Design a ring that sets and holds the preload of two taper roller bearings on a small gear shaft.

The bearings are 30202 (15 x 35 x 11.75), with their outer rings in a 35 mm bore in an aluminium casting. The back of the nearer outer ring lies 8 mm below the floor of a gear pocket, and above it the bore can be opened out to 36 mm. The bearing's cage needs a space of 30 mm diameter and 2 mm depth.

A gear runs 7 mm above the pocket's floor, and the ring must stay clear of it. Round the shaft the pocket is 37 mm wide. A spacer 20 mm across turns inside the ring, and grease has to get past it to the bearings. The shaft's thrust on the ring peaks at 3.5 kN. The fitter sets the preload from the pocket's side, before the gear is on.

Each product has three: 1,200 a year.

A threaded ring sets preload without steps, where shims would mean taking the shaft out for each try. With a pitch of 1 mm, a turn of 10° moves the outer ring by 0.03 mm. Thread lock holds the setting.

The ring is turned from C45 tube and blackened. It is 8 mm long, so it ends level with the pocket's floor. The M36x1 thread takes the first 6.5 mm. The rest is a plain nose of 34.6 mm that enters the 35 mm bore and presses on the outer ring. A 30 mm recess, 2 mm deep, clears the cage. Less the bearing's rounded edge, the contact face is about 190 mm², so the peak thrust gives 18 MPa.

The bore of 26 mm leaves 3 mm all round the spacer as a way for grease.

The pocket leaves only 0.5 mm all round the thread, so there is no room for a hexagon or slots outside it. Four holes, 2.5 mm across and 3 deep on a 30.5 circle, take a pin spanner. They leave about 1 mm of metal on either side, which suits setting a preload but not hard tightening.

CAD program (build123d, mm):

```python
"""Adjusting ring. Z = 0 is its end at the pocket's floor, and +Z points down the bore to the bearings."""

import math
from functools import cache
from typing import NamedTuple
from build123d import *

POINT = math.tan(math.radians(20))
LEAD = 0.5
WAYS = {"+X": (1, 0, 0), "-X": (-1, 0, 0), "+Y": (0, 1, 0), "-Y": (0, -1, 0), "+Z": (0, 0, 1), "-Z": (0, 0, -1)}


def facing(way, x=0, y=0, z=0):
    """The plane through a point that looks that way; its first axis is X, or Y where it looks along X."""
    return Plane((x, y, z), x_dir=(0, 1, 0) if way[1] == "X" else (1, 0, 0), z_dir=WAYS[way])


def polar(r, angle):
    return r * math.cos(math.radians(angle)), r * math.sin(math.radians(angle))


def circle_of(count, diameter, start=0):
    return tuple(polar(diameter / 2, start + 360 * k / count) for k in range(count))


def rounded_path(corners, inset=0.0):
    """Corners (u, v, radius) as (start, middle, end) of each corner's arc, counter-clockwise, moved in by inset."""
    points = [Vector(c[0], c[1]) for c in corners]
    if sum(a.cross(b).Z for a, b in zip(points, points[1:] + points[:1])) < 0:
        return rounded_path(corners[::-1], inset)
    path = []
    for k, corner in enumerate(corners):
        into, out = (points[k] - points[k - 1]).normalized(), (points[(k + 1) % len(points)] - points[k]).normalized()
        turn = math.atan2(into.cross(out).Z, into.dot(out))
        inward = (Vector(-into.Y, into.X) + Vector(-out.Y, out.X)).normalized()
        at = points[k] + inward * (inset / math.cos(turn / 2))
        r = max(corner[2] - math.copysign(1, turn) * inset, 0.5) if len(corner) > 2 and corner[2] else 0
        reach = r * abs(math.tan(turn / 2))
        path.append((at - into * reach, at + inward * math.copysign(r / math.cos(turn / 2) - r, turn), at + out * reach))
    return path


def outline(corners, inset=0.0):
    path = rounded_path(corners, inset)
    edges = []
    for (a, m, b), (c, _, _) in zip(path, path[1:] + path[:1]):
        edges += [Edge.make_three_point_arc(a, m, b)] if (a - b).length > 1e-6 else []
        edges += [Edge.make_line(b, c)] if (b - c).length > 1e-6 else []
    return Face(Wire(edges))


def turned(profile, plane=Plane.XY, mode=Mode.ADD):
    """Revolves a profile of (diameter, height, radius) about the plane's normal."""
    section = Plane(plane.origin, x_dir=plane.x_dir, z_dir=-plane.y_dir) * outline([(d / 2, *rest) for d, *rest in profile])
    return revolve(section, Axis(plane.origin, plane.z_dir), mode=mode)


class Holes(NamedTuple):
    """Like holes that run into a piece from a plane, against its normal."""
    plane: Plane
    spots: tuple
    d: float
    depth: float
    kind: str = "drill"  # or flat, ream, tap
    through: bool = False
    sink: tuple = ()  # diameter and depth of a counterbore; a depth of 0 is a countersink
    pitch: float = 0
    point: float = POINT

    @property
    def core(self):
        """Diameter and full depth of the drilled hole."""
        if self.kind == "tap":
            return round((self.d - self.pitch) * 20) / 20, self.depth + (0 if self.through else 3 * self.pitch)
        return (round((self.d - 0.2) * 20) / 20, self.depth + (0 if self.through else 2)) if self.kind == "ream" else (self.d, self.depth)

    def profile(self):
        core, deep = self.core
        mouth = [(self.d, 0)]
        if self.sink:
            wide, low = self.sink
            mouth = [(wide, 0), (wide, -low), (self.d, -low)] if low else [(wide, 0), (self.d, (self.d - wide) / 2)]
        step = [(core, -self.depth), (core, -deep)] if deep > self.depth else []
        return [(0, 0), *mouth, (self.d, -self.depth), *step, (0, -deep - (0 if self.through or self.kind == "flat" else core / 2 * self.point))]

    def reversed(self):
        """The same through holes, as met from their other end."""
        far = self.plane.offset(-self.depth)
        return self._replace(plane=Plane(far.origin, x_dir=far.x_dir, z_dir=-far.z_dir), spots=tuple((u, -v) for u, v in self.spots), sink=())

    def threads(self):
        ends = lambda u, v, h: [round(c, 3) for c in self.plane.from_local_coords((u, v, h))]
        return [{"male": False, "d": self.d, "pitch": self.pitch, "from": ends(u, v, 0), "to": ends(u, v, -self.depth)} for u, v in self.spots]


def drill(*groups):
    for holes in groups:
        cutter = turned(holes.profile(), mode=Mode.PRIVATE)
        add([holes.plane.location * Pos(u, v) * cutter for u, v in holes.spots], mode=Mode.SUBTRACT)


TAPER_SEAT = 35


def lathe(outside, inside=()):
    """A turned piece from its outside and its bore, both listed upward."""
    turned([*outside, *(inside[::-1] or ((0, outside[-1][1]), (0, outside[0][1])))])


CAGE_ROOM = (30, 2)
ADJUSTER_D = 36
ADJUSTER_THREAD = 6.5
ADJUSTER_LONG = 8
ADJUSTER_BORE = 26
ADJUSTER_OUTSIDE = ((ADJUSTER_D - 1, 0), (ADJUSTER_D, LEAD), (ADJUSTER_D, ADJUSTER_THREAD - 0.7), (TAPER_SEAT - 0.4, ADJUSTER_THREAD), (TAPER_SEAT - 0.4, ADJUSTER_LONG))
ADJUSTER_INSIDE = ((ADJUSTER_BORE, 0), (ADJUSTER_BORE, ADJUSTER_LONG - CAGE_ROOM[1]), (CAGE_ROOM[0], ADJUSTER_LONG - CAGE_ROOM[1]), (CAGE_ROOM[0], ADJUSTER_LONG))
ADJUSTER_HOLES = Holes(facing("-Z"), circle_of(4, 30.5), 2.5, 3)  # for a pin spanner


@cache
def make_adjusting_ring():
    with BuildPart() as part:
        lathe(ADJUSTER_OUTSIDE, ADJUSTER_INSIDE)
        drill(ADJUSTER_HOLES)
    return part.part


result = make_adjusting_ring()
```
